- The upright of a cargo platform that hangs behind a wearer's back and falls free when a hook lets go.
- Datum: axis of an 8 mm cross pin pressed into this piece. Distances are rearward and upward.
- The pin rides in slots that open downward and 10° rearward.
- Cam follower, facing forward: it seats at (-9, 36), with a 6 mm stud, plain for 8 mm and M6 for 8 more. The hook holds its roller.
- Lower down, the piece leans on a fixed 8 mm pin at (-27.5, -138), in a fork 10.6 mm wide.
- A shelf of 2 mm aluminium sheet, 190 mm wide, is to be carried at height -220, from 2 to 132 mm rearward. Its front edge is bent up against this piece, with an outside radius of 12 mm, and its rear edge is bent down over this piece's end.
- Load: 690 N, 67 mm rearward. The pack is lashed on with 25 mm webbing.
- Outdoors; 200 a year.

With the pack lashed centrally, the forces lie in one upright plane, so a flat plate does the work: 10 mm 6061, which fits the fork with 0.6 mm to spare and can be welded to the shelf. It is laser-cut; then the pin's and the follower's holes are finished in a jig, and the edges of four slots are rounded with a router.

The shape is an L, a mast with a foot under the whole depth of the shelf. Just above the foot the mast is about 21 mm deep. There 690 N x 75 mm on 720 mm³ gives 72 MPa, and a 12 mm radius eases the corner. The foot tapers towards its end, where the moment fades. A weld near the corner would soften the alloy there, to a yield of about 110 MPa. That would bear the load at rest, but not a hard step down, which can double the stress to 144 MPa. So the plate is T6, and no weld comes within 30 mm of the corner's radius: the shelf is welded to the foot only from 44 mm rearward of the pin on, and its front lip just rests against the mast. The corner then keeps a yield of at least 240 MPa. The finished platform still needs a proof load.

The face that leans on the lower pin slopes by the slots' 10°. The keel thus slides off in line with them and doesn't jam.

Eight slots save weight. Four in the mast are 26 to 31 mm long and take the lashing straps. Sharp edges would cut the webbing, so these four are rounded to 1 mm on both faces.

The part in FreeCAD (millimetres):

```python
"""Platform keel."""

import FreeCAD as App
import Part
from FreeCAD import Vector
from math import cos, radians, sin

PLATFORM_SLANT = 10
DOWEL_PRESS = 0.03
LEAD_IN = 0.4
STRAP_EDGE = 1  # radius; a sharp edge would cut the webbing
KEEL_PIN_Y = 34
KEEL_PIN_D = 8
LEAN_PIN_Y = 6.5
LEAN_PIN_D = 8
FORK_LEVEL = -138
ROLLER_LEVEL = 36
SHELF_LEVEL = -220
MOUNT = 44
ROLLER_SEAT = 25
KEEL, KEEL_TOP, KEEL_RELIEF, KEEL_BACK, KEEL_FOOT = 10, 44, 1.5, 36, (27, 8)
KEEL_WINDOWS = (((35, 14), (35, 23), 8), ((35, -14), (34.5, -25), 8), ((33, -40), (31, -58), 9), ((29, -74), (27, -94), 11), ((25, -111), (24, -124), 13), ((23.5, -156), (23.5, -174), 11), ((70, -232), (94, -230.3), 9), ((109, -229), (122, -228), 7.5))  # centres of the end arcs, and width; lashing straps go through the third to the sixth
SHELF = 2
SHELF_Y = (KEEL_BACK, KEEL_BACK + 130)


def polar(radius, angle):
    return radius * cos(radians(angle)), radius * sin(radians(angle))


DROP = Vector(*polar(1, 180 - PLATFORM_SLANT))  # the way it slides off, as (upward, rearward)
KEEL_LAND = [(LEAN_PIN_Y + LEAN_PIN_D / 2 / -DROP.x + down * DROP.y / -DROP.x, FORK_LEVEL - down) for down in (-LEAN_PIN_D / 2, LEAN_PIN_D / 2)]  # it leans on the fork's pin with a face that runs as the slots do
KEEL_FRONT = KEEL_LAND[1][0]
ROLLER_HOLE_SPOT, KEEL_PIN_SPOT = Vector(ROLLER_SEAT, ROLLER_LEVEL, KEEL / 2), Vector(KEEL_PIN_Y, 0, 0)
KEEL_KNEE, KEEL_R = (-20, FORK_LEVEL + 12), 12  # no weld within 30 mm of the radius between mast and foot, which has to stay T6


def slot(start, finish, width):
    a, b = Vector(*start), Vector(*finish)
    along = (b - a).normalize() * (width / 2)
    across = Vector(-along.y, along.x, 0)
    outline = [
        Part.LineSegment(a + across, b + across),
        Part.Arc(b + across, b + along, b - across),
        Part.LineSegment(b - across, a - across),
        Part.Arc(a - across, a - along, a + across),
    ]
    return Part.Face(Part.Wire([piece.toShape() for piece in outline])).extrude(Vector(0, 0, KEEL))


def upright_edges(shape, corners):
    """The edges through the thickness at the given corners."""
    middles = [Vector(x, y, KEEL / 2) for x, y in corners]
    return [e for e in shape.Edges if any(e.CenterOfMass.distanceToPoint(m) < 1e-3 for m in middles)]


def platform_keel_sheet():
    """A mast that the pack is lashed to, with a foot under the shelf. x runs rearward and y upward; the axis of the cross pin, the brief's datum, is at x = 34, y = 0."""
    seat, relief, end, (root, tip) = ROLLER_LEVEL - 6, ROLLER_SEAT + KEEL_RELIEF, SHELF_Y[1] - SHELF, KEEL_FOOT
    heel = SHELF_LEVEL - root
    corners = [
        (ROLLER_SEAT, KEEL_TOP), (ROLLER_SEAT, seat), (relief, seat - KEEL_RELIEF), (relief, KEEL_KNEE[0]), *KEEL_LAND, (KEEL_FRONT, heel + 58), (KEEL_FRONT + 12, heel), (KEEL_BACK + 20, heel),
        (end, SHELF_LEVEL - tip), (end, SHELF_LEVEL - SHELF), (end - SHELF, SHELF_LEVEL), (KEEL_BACK, SHELF_LEVEL), (KEEL_BACK, KEEL_KNEE[1]), (MOUNT, KEEL_KNEE[0]), (MOUNT, KEEL_TOP),
    ]
    outline = Part.makePolygon([Vector(x, y, 0) for x, y in corners + corners[:1]])
    mast = Part.Face(outline).extrude(Vector(0, 0, KEEL))
    mast = mast.makeFillet(KEEL_R, upright_edges(mast, [(KEEL_BACK, SHELF_LEVEL), (KEEL_FRONT + 12, heel)]))
    mast = mast.makeFillet(3, upright_edges(mast, [(ROLLER_SEAT, KEEL_TOP), (MOUNT, KEEL_TOP)]))
    for start, finish, width in KEEL_WINDOWS:
        mast = mast.cut(slot(start, finish, width))
    return mast


keel = platform_keel_sheet()

strap_slots = []
for face in keel.Faces:
    if face.BoundBox.ZLength < 1e-3:
        windows = [wire for wire in face.Wires if not wire.isSame(face.OuterWire)]
        strap_slots += sorted(windows, key=lambda wire: wire.CenterOfMass.y)[2:6]  # between the two in the foot and the top two
keel = keel.makeFillet(STRAP_EDGE, [edge for wire in strap_slots for edge in wire.Edges])

rearward = Vector(1, 0, 0)
keel = keel.cut(Part.makeCylinder(6 / 2, MOUNT - ROLLER_SEAT, ROLLER_HOLE_SPOT, rearward))
keel = keel.cut(Part.makeCone(6 / 2 + LEAD_IN, 6 / 2, LEAD_IN, ROLLER_HOLE_SPOT, rearward))
keel = keel.cut(Part.makeCylinder((KEEL_PIN_D - DOWEL_PRESS) / 2, KEEL, KEEL_PIN_SPOT))

result = keel
Part.show(result)
```
